Each finger of a hand prosthesis is screwed to a metal part set in a printed nylon shell; design that part. Measure from the knuckle axis, x toward the fingertip, y toward the back of the hand, z across.

The finger's base bears on a convex seat of 15 mm radius about (-21, 0), and on a flat at y = -5.2 from x = -12 to -6. It brings four M2.5 screws. Two come from the palm at x = -8.3, z = ±2.8; two point at the seat's centre from 45° toward the back, z = ±2.9. They reach 3.4 to 3.6 mm past the seat faces.

The hand's liner begins 24 mm behind the axis. The nylon, with a strength of 48 MPa, spans y = -12 to 19. The finger pushes toward the back with 880 N at x = 20.75, or pulls outward with 1,334 N. 450 are needed a year, for wet use.

The worst load tips the part. Its heel, at the back of the hand, digs into the nylon, and its palm side is drawn out. I therefore make a 4 mm thick curved plate that runs on into a straight heel, and add a 4 mm tail along the palm side. It is 12 mm wide.

Epoxy bonds it in. In case that cracks, a flat cotter goes through a slot of 8.06 × 3.06 mm in heel and tail, 17.6 mm behind the axis. The moment there is 880 × (20.75 + 17.6) = 33.7 N m. Over 17.4 mm between heel and tail that gives 1.9 kN. The heel's end, 6.3 × 12 mm, presses on the nylon with 26 MPa. The tail beside the slot keeps (12 − 8.06) × 4 = 15.8 mm², so it carries 123 MPa.

7075 takes that easily and is light. The part is milled from block, with 1.6 mm inside corners for a 3 mm cutter, then tapped and hard anodised against the wet.

CAD program (CadQuery, mm):

```python
"""Anchor."""

import math
import cadquery as cq

SEAT_R, SEAT_X = 15, -6
SEAT_CENTRE = cq.Vector(SEAT_X - SEAT_R, 0)
ANCHOR_HALF, ANCHOR_THICK, ANCHOR_ARC, ANCHOR_LUG_X = 6, 4, 60, -11  # past its arc the seat runs straight out to the heel
TAIL_X, TAIL_Y = -21.5, -1.2
COTTER_AT, COTTER_WIDE, COTTER_THICK, COTTER_LONG, COTTER_PLAY = (-17.6, -10.6, 0), 8, 3, 24, 0.06
FOOT_Y = -5.2
PALM_SCREW_X, PALM_SCREW_Z = -8.3, 2.8
BACK_SCREW_ANGLE = 45
BACK_SCREW_Z = 2.9
MOUNT_SCREW = 2.5
CORNER = 1.6  # inside corners left by a 3 mm cutter
THREAD_DEEP = 4.3


def polar(radius, angle):
    a = math.radians(angle)
    return cq.Vector(radius * math.cos(a), radius * math.sin(a))


def seat_point(radius, angle):
    """A point in the side view, by its radius and angle about the seat's centre."""
    return (SEAT_CENTRE + polar(radius, angle)).toTuple()[:2]


SEAT_END = seat_point(SEAT_R, ANCHOR_ARC)
HEEL = (SEAT_CENTRE.x, SEAT_R / math.sin(math.radians(ANCHOR_ARC)))


def make_anchor():
    """The curved plate that is bedded in the shell. A load on the digit presses its heel on the shell, and pulls its tail against the cotter."""
    inner = SEAT_R - ANCHOR_THICK
    start = math.degrees(math.acos((ANCHOR_LUG_X - SEAT_CENTRE.x) / inner))
    back = seat_point(inner, start)
    nook = (ANCHOR_LUG_X, TAIL_Y)
    nearest = cq.selectors.NearestToPointSelector

    anchor = (
        cq.Workplane("XY", origin=(0, 0, -ANCHOR_HALF))
        .moveTo(SEAT_X, 0)
        .threePointArc(seat_point(SEAT_R, ANCHOR_ARC / 2), SEAT_END)
        .lineTo(*HEEL)
        .lineTo(*seat_point(inner, 90))
        .threePointArc(seat_point(inner, (90 + start) / 2), back)
        .lineTo(*nook)
        .lineTo(TAIL_X, TAIL_Y)
        .lineTo(TAIL_X, FOOT_Y)
        .lineTo(SEAT_X, FOOT_Y)
        .close()
        .extrude(2 * ANCHOR_HALF)
        .edges(nearest((*back, 0)) + nearest((*nook, 0)))
        .fillet(CORNER)
    )

    # The slot for a cotter, out through the back of the hand.
    cotter_way = (
        cq.Workplane("XZ", origin=COTTER_AT)
        .slot2D(COTTER_WIDE + COTTER_PLAY, COTTER_THICK + COTTER_PLAY, 90)
        .extrude(-2 * COTTER_LONG)
    )

    back_screws = cq.Plane(
        origin=(*seat_point(SEAT_R, BACK_SCREW_ANGLE), 0),
        xDir=(0, 0, 1),
        normal=polar(1, BACK_SCREW_ANGLE).toTuple(),
    )
    return (
        anchor.cut(cotter_way)
        .copyWorkplane(cq.Workplane(back_screws))
        .pushPoints([(BACK_SCREW_Z, 0), (-BACK_SCREW_Z, 0)])
        .hole(MOUNT_SCREW, 2 * ANCHOR_THICK)
        .copyWorkplane(cq.Workplane("XZ", origin=(PALM_SCREW_X, FOOT_Y, 0)))
        .pushPoints([(0, PALM_SCREW_Z), (0, -PALM_SCREW_Z)])
        .hole(MOUNT_SCREW, THREAD_DEEP)
    )


result = make_anchor()
```
